Hall cranes set a 4.2 t rail cart on its track by four lifting points, two on each side.

Measured from the side web's outer face and the deck's underside:
- The side web is 250 mm deep and runs past the lifting point; the deck is 12 mm thick and ends 94 mm out. Both can be welded to.
- Nothing may stick out past the deck's edge.
- Each point takes the pin of a 3.25 t bow shackle.
- Slings run from a wide spreader and lead outward round the deck's edge, 45 degrees from upright, square to the cart's side.
- Two of the four slings may carry everything: 4,200 × 9.81 / 2 / cos 45° = 29.1 kN at one point.
- A fillet weld fills the corner between web and deck.
- 200 a year, painted with the frame.

The pull lies in one plane, square to the cart's side, so a flat plate in that plane takes it without being bent sideways. I cut it by laser from 20 mm S355.

It reaches 92 mm out, 2 short of the deck's edge. Against the web it runs down 215 mm, because the outward pull tries to turn it about its root. Below the eye the outline slopes back to the web, with the outer corner rounded at 40 mm.

The 36 mm eye sits 52 out and 120 down. That leaves 24 mm of plate in the line of pull and 22 outside. Even if the whole 29.1 kN tore straight out through the thin side, the shear would be 29,100 / (2 × 22 × 20) = 33 MPa.

The eye sits that low for the slings. At 62 mm down, the line of pull would pass the deck's lower edge at (52 + 62 − 94) × sin 45° = 14 mm; half of the shackle's 16 mm bow takes 8, and the 6 left are too few for a sling's eye or hook, which would bear on the deck's edge and could be cut. The hook of a 3.15 t chain sling is about 18 mm from the middle of its bend to the inside and 28 thick, so it reaches 46 mm from the line. With the eye at 120 mm the line passes at (52 + 120 − 94) × sin 45° = 55 mm, and the hook clears the deck's edge by 9.

The plate's upper outer corner is cut off, or the sling's end would bear on that instead. The cut runs square to the pull, from 100 mm down on the outer edge to 60 down and 52 out, and the edge goes straight up from there to the deck. The shackle is about 64 mm long inside, so the 24 mm of plate leave 40 up to its bow, and the hook's 28 fit. With the corner left on, 39 mm of plate would leave only 25. The weld under the deck is 40 mm long on each side; even if it alone took the outward 20.6 kN, an 8 mm fillet would see 20,600 / (2 × 40 × 5.6) = 46 MPa.

A 12 mm clip at the inner top corner clears the weld between web and deck. The plate is welded along both.

The model, in build123d:

```python
"""Lifting lug."""

from build123d import *

PLATE, HEAVY_PLATE = 12, 20
WELD_LAND = 10
LUG_W = 92
LUG_STRAIGHT = 148
LUG_NECK, LUG_CUT = 52, 100  # width under the deck, and where the cut for the sling's end starts
LUG_H, LUG_HOLE, LUG_EYE = 215, 36, (52, -120)

with BuildPart() as lug:
    with BuildSketch() as outline:
        Polygon((0, -LUG_H), (WELD_LAND, -LUG_H), (LUG_W, -LUG_STRAIGHT), (LUG_W, -LUG_CUT),
                (LUG_NECK, LUG_W - LUG_NECK - LUG_CUT), (LUG_NECK, 0),  # the cut lies at 45 degrees, square to the pull
                (PLATE, 0), (0, -PLATE), align=None)
        fillet(outline.vertices().group_by(Axis.X)[-1].sort_by(Axis.Y)[0], 40)
        with Locations(LUG_EYE):
            Circle(LUG_HOLE / 2, mode=Mode.SUBTRACT)  # takes a 3.25 t shackle
    extrude(amount=HEAVY_PLATE)

result = lug.part
```
